Control wires and four 16 mm² load cables run across the top of a switch panel in this part, which may fill x ±275, y 105 to 165 and 80 mm forward from the middle of the mounting plate, except where the plate's two upper nuts stand at x ±261 on y 163, on washers 16 mm across, and is fixed at x -244, 0 and 244 on y 130. The load cables enter from above between x -142 and -64 and leave downward into a duct 40 mm wide, centred on x -27, that ends at y 110; also from below come coil wires at x -243.5, -196.5, -130.5 and -83.5, device wires at steps of 10 mm from x 13 to 213, and a bundle at x 243. A lid 40 mm wide snaps on, its front 60 mm off the plate and its inner ridges 35.9 mm apart and 55.5 mm up; 500 panels a year also need runs of 498 and 165 mm with this section.

Wires have to enter almost anywhere, and be laid in from the front after the devices are wired. So this is an open PVC trough, 40 mm wide and 538 mm long, with slotted walls. The three runs use (0.538 + 0.498 + 0.165) x 500 = 600 m a year of one section, which suits extrusion; each run is sawn, slotted and drilled.

Slots 5 mm wide repeat every 10 mm, placed to meet the device wires. They start 6 mm above the plate, so the walls stay joined along their foot. Where more room is needed, fingers are snapped out: 95 mm of the upper wall for the load cables, 45 mm of the lower wall at the branch duct, 25 mm for the bundle at x 243, and one finger at each of the three coil wires that miss a slot.

The 1.5 mm fingers step in by 2 mm near their tips, so that the lid lies flush, and end in a 0.6 mm bead that holds it.

The model, in CadQuery:

```python
"""Top duct. Its origin lies on the mounting plate's face at x 0, y 130; y points up and z forward."""

import cadquery as cq

DUCT_W, DUCT_H, DUCT_T = 40, 60, 1.5
DUCT_SLOT, DUCT_SLOT_CORNER, DUCT_PITCH, DUCT_ROOT, DUCT_NECK, DUCT_HOLE = 5, 2, 10, 6, 53, 4.8
TOP_DUCT_LENGTH, TOP_DUCT_FIRST_SLOT = 538, -257
TOP_DUCT_GAPS = [(1, -147, -57), (-1, -247, -237), (-1, -137, -127), (-1, -87, -77), (-1, -47, -7), (-1, 233, 253)]
SIDES = (1, -1)


def mirrored(half):
    """A line of points, carried on by its mirror image in the upright axis."""
    return list(half) + [(-u, v) for u, v in reversed(half)]


def duct_screws(length):
    reach = length / 2 - 25
    return (-reach, 0, reach) if length > 200 else (-reach, reach)


def duct_slots(length, first_slot):
    return [first_slot + n * DUCT_PITCH for n in range(int((length / 2 - DUCT_SLOT - first_slot) // DUCT_PITCH) + 1)]


def duct_section():
    """The fingers step in at the top and end in a bead for the lid."""
    w, t, top = DUCT_W / 2, DUCT_T, DUCT_H - DUCT_T
    return mirrored([(w, 0), (w, DUCT_NECK - 2.5), (w - 2, DUCT_NECK - 0.5), (w - 2, top - 3), (w - 1.4, top - 3), (w - 1.4, top - 2), (w - 2.2, top),
                     (w - 2 - t, top), (w - 2 - t, DUCT_NECK - 1.1), (w - t, DUCT_NECK - 3.1), (w - t, t)])


def duct_trough(length, first_slot, gaps=()):
    trough = cq.Workplane("YZ").polyline(duct_section()).close().extrude(length / 2, both=True)
    for wall in SIDES:
        # a gap takes the place of the slots it spans
        openings = [(start, end) for side, start, end in gaps if side == wall]
        openings += [(x, x) for x in duct_slots(length, first_slot) if not any(start <= x <= end for start, end in openings)]
        slots = cq.Workplane("XZ")
        for start, end in openings:
            slots = slots.moveTo((start + end) / 2, (DUCT_ROOT + DUCT_H) / 2).rect(end - start + DUCT_SLOT, DUCT_H - DUCT_ROOT)
        slots = slots.extrude(-wall * DUCT_W).edges("|Y and <Z").fillet(DUCT_SLOT_CORNER)
        trough = trough.cut(slots)
    screws = cq.Workplane("XY").pushPoints([(x, 0) for x in duct_screws(length)]).circle(DUCT_HOLE / 2).extrude(DUCT_T)
    return trough.cut(screws)


result = duct_trough(TOP_DUCT_LENGTH, TOP_DUCT_FIRST_SLOT, TOP_DUCT_GAPS)
```
